Steering a driverless truck: a gearmotor hangs shaft-down beside the wheel's ring gear and has to turn it at a fifth of its own speed.

- Ring gear: 100 teeth, module 2.5, 20° pressure angle, 20 mm wide, teeth thinned by 0.15 mm. Axes 150 mm apart.
- Datum: the ring gear's lower face. The gearmotor's output face is at height 40.5 and looks down.
- Output flange: 40 mm diameter, a 20 mm centring bore 4 deep, eight M5 threads 10 deep on a 31.5 circle.
- Peak torque at the ring gear: 220 N m, either way. The output bearing allows 125 N m of tilt.
- The mesh needs about 0.3 mm of play for the scatter of its centres.
- Greased, indoors, constant small reversals.
- 200 a year.

The ratio and the 150 mm between axes settle the teeth: 20 of module 2.5, with no undercut. They are thinned by 0.15 too, which makes up the 0.3 of play.

At peak the tooth force is 220 / 0.125 = 1760 N. Bending is about 1760 / (20 × 2.5 × 0.32) = 110 MPa, which quenched and tempered 42CrMo4 bears without hardening after the cut. The force acts 30.5 mm below the flange: 1873 N × 30.5 = 57 N m of tilt, under half of what the bearing allows.

The teeth are 22 wide, 1 beyond the ring gear at each face. Above them a 42 mm hub reaches up to the flange. It is smaller than the 43.75 root circle, so the hob runs out over it.

A 3 mm pilot centres the piece in the flange. Eight 5.5 mm holes run right through for long screws from below. It is turned, drilled, hobbed and blackened.

The model, in build123d:

```python
"""Pinion. z = 0 is its own lower face, 1 below the ring gear's; GEAR_Z, PLATE_Z, PLATE_TOP and PINION_Z are heights above the floor."""

import math
from build123d import *

SIDES = (1, -1)
CLEAR = {3: 3.4, 4: 4.5, 5: 5.5, 6: 6.6, 8: 9, 10: 11, 12: 13.5}  # ISO 273 medium
LEAD = 0.5


def ring(radius, count, first=0, centre=(0, 0)):
    angles = [math.radians(first + 360 * k / count) for k in range(count)]
    return [(centre[0] + radius * math.cos(a), centre[1] + radius * math.sin(a)) for a in angles]


MODULE = 2.5
PINION_TEETH = 20
BACKLASH = 0.15
GEAR_W = 20
GEAR_Z = 285
OUTPUT_REACH = 19.5
OUTPUT_PILOT = 20
OUTPUT_SCREWS = ring(31.5 / 2, 8)
SLEW_H = 25
PLATE_Z, PLATE_T = GEAR_Z + GEAR_W + SLEW_H, 15
PLATE_TOP = PLATE_Z + PLATE_T
PINION_Z, PINION_W, PINION_HUB, PINION_PILOT = GEAR_Z - 1, GEAR_W + 2, 42, 3
PINION_L = PLATE_TOP - OUTPUT_REACH - PINION_Z


def sketch_plane(across, at):
    """The plane of a feature that starts at "at", and the way in which that number grows."""
    if isinstance(across, Plane):
        return across.offset(at), across.z_dir
    return {"x": (Plane.YZ.offset(at), (1, 0, 0)), "y": (Plane.XZ.offset(-at), (0, 1, 0)), "z": (Plane.XY.offset(at), (0, 0, 1))}[across]


def outline(plane, points):
    with BuildSketch(plane) as sketch:
        Polygon(*[p[:2] for p in points], align=None)
        for u, v, r in (p for p in points if len(p) > 2 and p[2]):
            fillet(sketch.vertices().sort_by_distance((u, v, 0))[0], r)
    return sketch.sketch


def boss(across, start, end, centres, d, mode=Mode.ADD):
    plane, way = sketch_plane(across, start)
    with BuildSketch(plane) as sketch:
        with Locations(*centres):
            Circle(d / 2)
    extrude(sketch.sketch, amount=end - start, dir=way, mode=mode)


def holes(across, start, end, centres, d):
    boss(across, start, end, centres, d, Mode.SUBTRACT)


def turned(profile, about=Plane.XY, mode=Mode.ADD):
    """Revolves (radius, height) points about the plane's normal."""
    revolve(outline(Plane(about.origin, about.x_dir, -about.y_dir), profile), Axis(about.origin, about.z_dir), mode=mode)


def spur_teeth(teeth, width, first=0):
    """An involute wheel of 20 degrees pressure angle with a tooth on the angle "first"."""
    pitch, pressure = MODULE * teeth / 2, math.radians(20)
    base, tip, root = pitch * math.cos(pressure), pitch + MODULE, pitch - 1.25 * MODULE
    half = lambda r: (math.pi * MODULE / 2 - BACKLASH) / (2 * pitch) + math.tan(pressure) - pressure - math.tan(a := math.acos(min(base / r, 1))) + a
    polar = lambda r, a: (r * math.cos(a), r * math.sin(a))
    low = max(base, root)
    radii = [low + (tip - low) * f for f in (0, 0.1, 0.3, 0.6, 1)]
    with BuildSketch() as sketch:
        with BuildLine():
            for k in range(teeth):
                middle, step = math.radians(first) + 2 * math.pi * k / teeth, 2 * math.pi / teeth
                for s in SIDES:
                    Spline([polar(r, middle + s * half(r)) for r in radii])
                    if low > root:
                        Line(polar(root, middle + s * half(low)), polar(low, middle + s * half(low)))
                ThreePointArc(polar(tip, middle - half(tip)), polar(tip, middle), polar(tip, middle + half(tip)))
                ThreePointArc(polar(root, middle + half(low)), polar(root, middle + step / 2), polar(root, middle + step - half(low)))
        make_face()
    extrude(sketch.sketch, amount=width, dir=(0, 0, 1))


def pinion_hub():
    """The profile above the teeth; its pilot enters the reducer's output flange."""
    hub, pilot, top = PINION_HUB / 2, OUTPUT_PILOT / 2 - 0.015, PINION_L + PINION_PILOT
    return [(hub, PINION_W), (hub, PINION_L - LEAD), (hub - LEAD, PINION_L), (pilot, PINION_L), (pilot, top - LEAD), (pilot - LEAD, top), (0, top)]


with BuildPart() as pinion:
    spur_teeth(PINION_TEETH, PINION_W)
    turned([(0, PINION_W), *pinion_hub()])
    holes("z", 0, PINION_L, OUTPUT_SCREWS, CLEAR[5])

result = pinion.part
```
